A drone's camera has no mounting holes, yet the pilot must be able to tilt it by hand. Give it something to pivot on. Datum: the point where the tilt axis crosses the optical axis.

The camera's body is 12.4 mm wide and 13.4 mm high with 1.5 mm corners. It reaches 4 mm behind the datum, and widens 2.5 mm ahead of it. It sits in a soft hood whose inner walls are 9.0 mm to each side. An M1.4 screw comes through each wall on the tilt axis and reaches 2.2 mm beyond it; pilots undo these screws often. The hood's back wall is 7.7 mm behind the datum and leans forward by 1 degree as it rises.

The tilt must stop at 10 and at 25 degrees up. A 0.8 mm antenna lead passes behind the camera, low down in the middle. Yearly need: 3,000.

A collar bonded round the body is the simplest way to hold a camera without holes. It is moulded in PA6, which is stiff enough for the soft hood to clamp on.

The collar is 5 mm long with 1.3 mm walls, and has 0.1 mm a side for adhesive. Its front edge ends where the body widens, which sets the camera's depth. Two bosses, 4.2 mm across, reach out to 9.0 mm, so the screws draw the hood's walls flat onto them and friction holds the angle. Their 2.2 mm holes take heat-set brass inserts, because threads in nylon would wear out under frequent use.

Stops reach back from the collar to the hood's wall. The upper one ends about 4.7 mm behind the axis and meets the wall at 25 degrees; the lower one ends at about 9.2 mm and meets it at 10. The lower stop is forked, with a 2.6 mm gap for the antenna lead.

The part in FreeCAD (millimetres):

```python
"""Camera holder. A collar round the camera's body, with a boss toward each wall of the hood and stops toward its back.
The origin is the datum; z points ahead along the optical axis, and y toward the camera's top."""

import FreeCAD as App
import Part
from FreeCAD import Vector
from math import cos, radians, sin, tan

DRAFT = 1  # degrees, on moulded walls
TILT = 17
PIVOT_Y = 1.6
TILT_RANGE = (-7, 8)  # 10 to 25 degrees up
CAMERA_W = 12.4
CAMERA_H = 13.4
CAMERA_CORNER = 1.5
HOLDER_WALL, HOLDER_L, HOLDER_BOSS, HOLDER_PLAY, STOP_W, STOP_GAP = 1.4, 5, 4.2, 0.2, 9.4, 2.6
INSERT_D = 2.3
INSERT_GRIP = 0.1
HOOD_HALF = 10.1
HOOD_WALL = 1.1
HOOD_BACK = 10.4
HOLDER_HALF = HOOD_HALF - HOOD_WALL


def stop_length(edge, tilt):
    """How far behind the pivot a stop at that height must end, to meet the hood's leaning back wall at that tilt."""
    angle, lean = radians(TILT + tilt), tan(radians(DRAFT))
    return (HOOD_BACK - HOOD_WALL - PIVOT_Y - edge * (sin(angle) + lean * cos(angle))) / (cos(angle) - lean * sin(angle))


def rounded_rectangle(width, height, radius, z):
    """A wire centred on the z axis, at that z."""
    x, y = width / 2 - radius, height / 2 - radius
    corners = []
    for cx, cy, start in ((x, y, 0), (-x, y, 90), (-x, -y, 180), (x, -y, 270)):
        angles = [radians(start + turn) for turn in (0, 45, 90)]
        corners.append([Vector(cx + radius * cos(a), cy + radius * sin(a), z) for a in angles])
    edges = []
    for i, corner in enumerate(corners):
        edges.append(Part.Arc(*corner).toShape())
        edges.append(Part.LineSegment(corner[2], corners[(i + 1) % 4][0]).toShape())
    return Part.Wire(edges)


def stop(x0, x1, y0, y1, length):
    """A stop from the collar's back to that far behind the pivot, drafted on all four sides."""
    wires = []
    inset = (length - HOLDER_L / 2) * tan(radians(DRAFT / 2))
    for d, z in ((0, -HOLDER_L / 2), (inset, -length)):
        points = [(x0 + d, y0 + d), (x1 - d, y0 + d), (x1 - d, y1 - d), (x0 + d, y1 - d), (x0 + d, y0 + d)]
        wires.append(Part.makePolygon([Vector(x, y, z) for x, y in points]))
    return Part.makeLoft(wires, True, True)


outer, inner = CAMERA_H / 2 + HOLDER_WALL, (CAMERA_H + HOLDER_PLAY) / 2

sections = []
for z in (-HOLDER_L / 2, 0, HOLDER_L / 2):
    inset = abs(z) * tan(radians(DRAFT))
    sections.append(rounded_rectangle(CAMERA_W + 2 * HOLDER_WALL - 2 * inset, 2 * outer - 2 * inset,
                                      CAMERA_CORNER + HOLDER_WALL - inset, z))
holder = Part.makeLoft(sections, True, True)
holder = holder.fuse(Part.makeCylinder(HOLDER_BOSS / 2, 2 * HOLDER_HALF, Vector(-HOLDER_HALF, 0, 0), Vector(1, 0, 0)))

opening = rounded_rectangle(CAMERA_W + HOLDER_PLAY, 2 * inner, CAMERA_CORNER, -HOLDER_L / 2)
holder = holder.cut(Part.Face(opening).extrude(Vector(0, 0, HOLDER_L))).removeSplitter()
rim = [e for e in holder.Edges
       if all(abs(v.Z - HOLDER_L / 2) < 0.01
              and abs(v.X) < (CAMERA_W + HOLDER_PLAY) / 2 + 0.01
              and abs(v.Y) < inner + 0.01 for v in e.Vertexes)]
holder = holder.makeChamfer(0.3, rim)

depth = outer - inner - 0.05
stops = [stop(-STOP_W / 2, STOP_W / 2, inner, inner + depth, stop_length(outer - 0.1, TILT_RANGE[1]))]
# forked, to pass the antenna's lead
for x0, x1 in ((STOP_GAP / 2, STOP_W / 2), (-STOP_W / 2, -STOP_GAP / 2)):
    stops.append(stop(x0, x1, -inner - depth, -inner, stop_length(-inner - 0.05, TILT_RANGE[0])))
holder = holder.multiFuse(stops).removeSplitter()

holder = holder.cut(Part.makeCylinder((INSERT_D - INSERT_GRIP) / 2, 2 * HOLDER_HALF,
                                      Vector(-HOLDER_HALF, 0, 0), Vector(1, 0, 0)))

result = holder
Part.show(result)
```
